A hoist's load brake squeezes a ratchet between a pressure disc and a hub. A lining is needed on each side of the ratchet, 8,000 a year in all. It stands still or turns with the parts while lifting and holding, and slips at up to about 80 rpm while lowering.

Both steel faces are 72 mm across. A round nose, 23.9 mm in diameter, passes through the middle and is the only thing that centres the lining. The hub has a recess of 24.6 mm round that nose.

The clamp force reaches 2.7 kN. For the brake to tighten by itself, friction times mean radius must stay well above 2.2 mm at each face. The hub has room to follow 4.8 mm of wear over both linings together, before the handwheel that it carries meets the fixed cover support behind it, but the stop that limits its opening only works up to 3 mm. The brake runs dry, in a closed but dusty housing.

A plain flat ring is enough, as the lining lies loose and works on both faces. It is hot pressed from a resin-bonded friction compound with a dry friction of about 0.35.

I use the full 72 mm of the steel faces. The bore is 24.5 mm, which leaves 0.6 on the nose, so the ring slides along freely as it wears. The mean friction radius is 26 mm, and 0.35 x 26 = 9.1 mm, four times the 2.2 mm that the thread needs. Some oil or glaze can be borne before the brake stops tightening.

The area is 3,600 mm², so the pressure stays at 2,700 / 3,600 = 0.75 MPa. At 3 mm thick, the two linings may lose 3 mm together before they are replaced, with the hub's stop reset as they wear. No rivets or glue are needed, and a worn ring is simply replaced.

The model, in build123d:

```python
"""Brake lining."""

from build123d import *

BRAKE_D = 72
LINING_T = 3
NOSE_D = 24


def turned(*section):
    """A round body from the corners of its section: (diameter, z), with a chamfer or, negative, a radius as a third size."""
    with BuildPart() as body:
        with BuildSketch(Plane.XZ) as half:
            Polygon(*[(d / 2, z) for d, z, *_ in section], align=None)
            for d, z, size in (corner for corner in section if len(corner) == 3):
                (chamfer if size > 0 else fillet)(half.vertices().sort_by_distance((d / 2, z))[0], abs(size))
        revolve(axis=Axis.Z)
    return body.part


bore = NOSE_D + 0.5
outside = BRAKE_D
thickness = LINING_T

result = turned((bore, 0), (outside, 0), (outside, thickness), (bore, thickness))
```
